Last gear in the drive that twists a robot's welding torch. It turns with the tool flange. Positions run along the torch axis from the wrist centre.

- Pinion: 17 teeth, module 0.8, 20°, toothed from 54.5 to 63.5 mm, running inside this gear 36 mm off the axis.
- Gear room: 95 mm bore, from 52 to 72 mm.
- Crossed roller bearing 70 × 100 × 13 mm, from 72 mm. Gear and flange clamp its inner ring, which may be 0.1 mm under width. The outer ring stands still.
- Tool flange: fills the bearing's bore from 78 mm on; eight M4 threads on 61 mm. Screws go in from the gear's side.
- A fixed 45 mm tube passes through the middle.
- Peak torque 34 N m, both directions, 100 rpm, greased.
- Backlash is set at the pinion, so the gear must run true.
- 400 a year.

The pinion and its offset fix the teeth: 17 + 2 × 36/0.8 = 107, internal. Tooth force is 34/0.0428 = 794 N. Over 9 mm of width the root stress is about 794/(9 × 0.8 × 0.48) = 230 MPa at peak.

That suits 42CrMo4, quenched and tempered before cutting. The rim is only 2.7 mm thick over the tooth roots and would distort if hardened afterwards, which would spoil the setting of the backlash. The gear is turned from tube. The web leaves no way through for a broach, so the teeth are cut on a gear shaper, whose cutter runs out into a 3 mm groove.

Outside, the rim is 93 mm, 1 mm clear of the room's wall. It ends at 71 mm, so it can't rub on the standing outer ring. From there an 80 mm shoulder presses on the inner ring alone.

The journal stops at 77.7 mm, 0.3 short of the flange, so even a narrow bearing ring is clamped. The web's bore is 46 mm, for the tube. Screw heads are sunk flush, 3 mm from the pinion.

The part in build123d (millimetres):

```python
"""J6 ring gear."""

import math
from collections import namedtuple
from build123d import *

DRILL_POINT = 140
Holes = namedtuple("Holes", "spots way d depth tap head sink pitch reamed point", defaults=(0, 0, 0, 0, 0, 0, False, DRILL_POINT))
LEAD_IN = 0.5
PITCH = {3: 0.5, 4: 0.7, 5: 0.8, 6: 1.0, 8: 1.25, 10: 1.5, 12: 1.75, 16: 2.0}
CLEARANCE = {3: 3.4, 4: 4.5, 5: 5.5, 6: 6.6, 8: 9, 10: 11, 16: 18}
Z = Vector(0, 0, 1)


def polar(radius, angle):
    return radius * math.cos(math.radians(angle)), radius * math.sin(math.radians(angle))


def ring(plane, z, pcd, count, start=0, keep=None):
    """Evenly spaced places on a bolt circle; keep names those that are used."""
    return [plane.from_local_coords((*polar(pcd / 2, start + 360 * k / count), z)) for k in keep or range(count)]


J6_BEARING = (70, 100, 13)
LINER_SEAL = (45, 52, 4)
J6_BACKLASH = 0.01
J6_BEARING_FROM = 72
J6_CLAMPING_GAP = 0.3  # the crossed roller's rings come up to 0.1 under their width
J6_MODULE = 0.8
J6_RING_TEETH = 107
J6_TEETH_FROM, J6_TEETH_TO, RING_WEB_FROM, RING_WEB_TO, RING_OD, RING_RELIEF, RING_ADDENDUM, RING_PCD = 54.5, 63.5, 66.5, 78, 93, 89, 0.8, 61
J6_LINER_OD = LINER_SEAL[0]
RING_GEAR_HOLES = Holes(ring(Plane.XY, RING_WEB_FROM, RING_PCD, 8, 22.5), -Z, CLEARANCE[4], RING_WEB_TO - RING_WEB_FROM, head=7.5, sink=4)
FLANGE_OD = 80


def half(points, plane=Plane.XY):
    """The half section (radius, height) of a round piece about the plane's z axis."""
    return Face(Wire.make_polygon([plane.from_local_coords((r, 0, z)) for r, z in points]))


def turn(points, plane=Plane.XY, mode=Mode.ADD):
    revolve(half(points, plane), Axis(plane.origin, plane.z_dir), mode=mode)


def looking(at, way):
    return Plane(Vector(at), z_dir=way)


def drilled(holes):
    """The drill for a row of holes, and how deep its full diameter goes."""
    if holes.tap:
        pitch = holes.pitch or PITCH[holes.tap]
        return round(holes.tap - pitch + 0.01, 1), holes.depth + 2.5 * pitch
    return (holes.d - 0.2, holes.depth + 0.6) if holes.reamed else (holes.d, holes.depth + 0.5)


def drill_holes(*rows, clear=4):
    drills = []
    for holes in rows:
        d, deep = drilled(holes)
        size = (holes.tap or holes.d) / 2
        mouth = [(holes.head / 2, clear), (holes.head / 2, -holes.sink), (size, -holes.sink)] if holes.head else [(size, 0)]
        shank = [(size, -holes.depth), (d / 2, -holes.depth)] if holes.tap or holes.reamed else []
        points = [(0, mouth[0][1]), *mouth, *shank, (d / 2, -deep), (0, -deep - d / 2 / math.tan(math.radians(holes.point / 2)))]
        tool = Solid.revolve(half(points), 360, Axis.Z)
        drills += [tool.moved(looking(spot, holes.way).location) for spot in holes.spots]
    add(drills, mode=Mode.SUBTRACT)


def tube(inner, outer, low, high):
    return [(inner / 2, low), (outer / 2, low), (outer / 2, high), (inner / 2, high)]


def broken(points, size=LEAD_IN, at=None):
    """A half section, counter-clockwise, with its outside corners chamfered: all of them, or those listed."""
    out = []
    for k, corner in enumerate(points):
        a, b, c = (Vector(*p) for p in (points[k - 1], corner, points[(k + 1) % len(points)]))
        if corner[0] and (b - a).cross(c - b).Z > 0 and (at is None or k in at):
            out += [(round(p.X, 4), round(p.Y, 4)) for p in (b + (a - b).normalized() * size, b + (c - b).normalized() * size)]
        else:
            out.append(corner)
    return out


def spur(module, teeth, backlash, addendum=1, dedendum=1.25):
    """The outline of a 20 degree involute wheel, with a tooth on +x."""
    pressure, pitch = math.radians(20), module * teeth / 2
    base, tip, root = pitch * math.cos(pressure), pitch + addendum * module, pitch - dedendum * module

    def flank(r):
        a = math.acos(min(base / r, 1))
        return math.degrees((math.pi * module / 2 - backlash) / (2 * pitch) + math.tan(pressure) - pressure - math.tan(a) + a)

    low, edges = max(base, root), []
    radii = (low, (low + tip) / 2, tip)
    for k in range(teeth):
        middle, step = 360 * k / teeth, 360 / teeth
        edges += [Edge.make_three_point_arc(*(polar(r, middle + s * flank(r)) for r in radii)) for s in (-1, 1)]
        edges.append(Edge.make_three_point_arc(*(polar(tip, middle + s * flank(tip)) for s in (-1, 0, 1))))
        edges.append(Edge.make_three_point_arc(*(polar(root, middle + a) for a in (flank(low), step / 2, step - flank(low)))))
        if low > root:
            edges += [Edge.make_line(polar(root, middle + s * flank(low)), polar(low, middle + s * flank(low))) for s in (-1, 1)]
    return Face(Wire(edges))


def stepped(inside, outside):
    """A half section from its bores and its outside diameters, each a list of (diameter, from, to) that rises along z."""
    points = [(d / 2, z) for d, *ends in outside for z in ends] + [(d / 2, z) for d, *ends in inside[::-1] for z in ends[::-1]]
    return list(dict.fromkeys(points))


RING_TIPS, J6_JOURNAL, LINER_ROOM = round(J6_MODULE * (J6_RING_TEETH - 2 * RING_ADDENDUM), 2), J6_BEARING[0] - 0.01, J6_LINER_OD + 1
RING_GEAR = broken(stepped([(RING_TIPS, J6_TEETH_FROM, RING_WEB_FROM), (LINER_ROOM, RING_WEB_FROM, RING_WEB_TO - J6_CLAMPING_GAP)],
                           [(RING_OD, J6_TEETH_FROM, J6_BEARING_FROM - 1), (FLANGE_OD, J6_BEARING_FROM - 1, J6_BEARING_FROM), (J6_JOURNAL, J6_BEARING_FROM, RING_WEB_TO - J6_CLAMPING_GAP)]), 0.3)


def ring_gaps():
    """The outline that is shaped into the ring gear's rim, as far as the run-out groove; a gap lies on +x."""
    return spur(J6_MODULE, J6_RING_TEETH, -J6_BACKLASH, 1.25, RING_ADDENDUM + 0.1)


with BuildPart() as gear:
    turn(RING_GEAR)
    turn(tube(0, RING_RELIEF, J6_TEETH_TO, RING_WEB_FROM), mode=Mode.SUBTRACT)  # run-out for the teeth
    extrude(Pos(0, 0, J6_TEETH_FROM) * ring_gaps(), amount=J6_TEETH_TO - J6_TEETH_FROM, dir=Z, mode=Mode.SUBTRACT)
    drill_holes(RING_GEAR_HOLES, clear=1)

result = gear.part
```
